Under the trays of a medicine cabinet a removable floor plate covers the robot's electronics. Your seal goes between plate and cabinet floor. A litre of saline or disinfectant may stand on it until someone wipes it up.

From the centre of the opening:

- Floor opening: 294 x 354 mm, corner radius 12.
- Plate: 330 x 390 mm, corner radius 10, 5 mm aluminium.
- Screws: eight M5, at x = -155, 0 and 155 and y = -185, 0 and 185, without the centre. They're tightened until the gap is 2 mm. A nylon washer under each head keeps liquid out of the screw holes.

The plate comes off for service a few times a year, and the seal must recover each time. 60 a year, so no tool of its own.

Eight screws around a 5 mm plate can't press a hard gasket evenly along spans of 155 to 185 mm, so the seal has to be soft. Closed-cell EPDM foam takes up no liquid, stands disinfectants and springs back after each opening.

A sheet 3 mm thick is squeezed by a third in the 2 mm gap. That closes small waves in plate and floor without crushing the cells.

I cut it as one closed frame, since every joint would be a leak. It fills the whole 18 mm overlap: outside like the plate, inside like the opening, with no ledge to catch liquid. The screw holes are 5.5 mm and leave at least 5 mm of foam on the opening's side. A laser cuts it straight from sheet, so there's no die to pay for.

The model, in CadQuery:

```python
"""Floor gasket. Closed-cell EPDM, squeezed by a third between floor plate and cabinet floor."""

import cadquery as cq

POST_X = 155
FLOOR_PLATE, FLOOR_WINDOW = (330, 390, 10), (294, 354, 12)  # width, length, radius
FLOOR_SCREWS = [(x, y) for x in (-POST_X, 0, POST_X) for y in (-185, 0, 185) if x or y]
GASKET_T = 3
CLEAR = {3: 3.4, 4: 4.5, 5: 5.5, 6: 6.6, 8: 9, 10: 11}


def pad(w, h, r):
    return cq.Workplane("XY").rect(w, h).extrude(GASKET_T).edges("|Z").fillet(r)


gasket = (
    pad(*FLOOR_PLATE)
    .cut(pad(*FLOOR_WINDOW))
    .cut(cq.Workplane("XY").pushPoints(FLOOR_SCREWS).circle(CLEAR[5] / 2).extrude(GASKET_T))
)

result = gasket
```
